- Seals the removable deck of a robot's electrical cabin, to IP67.
- Datum: the middle of the opening. It sits on a welded frame of box tube, 460 x 950 mm outside. The side rails are 60 mm wide and the end beams 40; their edges are rounded to 4 mm. The rails butt against the beams, and the welds under the seal are filled and ground flush.
- The deck is a flat 6 mm aluminium plate.
- Fourteen M5 screws: at each end three, 455 mm from the middle, at 0 and 180 mm either side; along each side four, 213 mm out, at 110 and 330 mm fore and aft.
- At each screw a metal stack, 10 mm across, stops the deck 2 mm above the frame.
- Opened for service; rain, mud, hosing, sun.
- 60 a year.

With metal stops at 2 mm the gap is known, so I choose the sheet to suit: 3 mm closed-cell EPDM sponge, squeezed by a third. That is soft enough for the deck to stay flat over the 220 mm between screws, and it follows small errors of a welded frame. EPDM stands sun and water, and closed cells do not soak.

The band lies only on the flat of the tubes, 4 mm in from each rounded edge, and on the four flush welds between rails and beams, where a groove would leak. That leaves 52 mm along the sides and 32 at the ends. Holes of 11 mm clear the stops, and at least 10 mm of sponge stays between every hole and the cabin.

It is cut in one piece, with no joints at the corners where a strip would leak. The waste from the middle costs less than gluing four strips.

The model, in OpenSCAD:

```openscad
/*
Deck gasket. Closed-cell EPDM sponge; washers on the rivet nuts stop the deck when a third of it is squeezed.
*/

$fn = 96;

HALF_W = 230;
MID_Y = 45;
RAIL_W = 60;
BEAM_W = 40;
HEAD_Y = -430;
CABIN_X = HALF_W - RAIL_W;
RAIL_L = 2 * (MID_Y - HEAD_Y - BEAM_W);
GASKET_T = 3;
DECK_END_XS = [-180, 0, 180];
DECK_SIDE_X = 213;
DECK_SIDE_YS = [-330, -110, 110, 330];
DECK_HOLES = concat(
    [for (x = DECK_END_XS, e = [-1, 1]) [x, e * (MID_Y - HEAD_Y - BEAM_W / 2)]],
    [for (s = [-1, 1], y = DECK_SIDE_YS) [s * DECK_SIDE_X, y]]
);

module drill(spots, d) {
    for (p = spots)
        translate(p)
            circle(d = d);
}

module box(x0, y0, x1, y1, r) {
    offset(r = r)
        offset(delta = -r)
            translate([x0, y0])
                square([x1 - x0, y1 - y0]);
}

linear_extrude(height = GASKET_T)
    difference() {
        box(4 - HALF_W, HEAD_Y - MID_Y + 4, HALF_W - 4, MID_Y - HEAD_Y - 4, 3);
        box(-CABIN_X - 4, -RAIL_L / 2 - 4, CABIN_X + 4, RAIL_L / 2 + 4, 5);
        drill(DECK_HOLES, 11);
    }
```
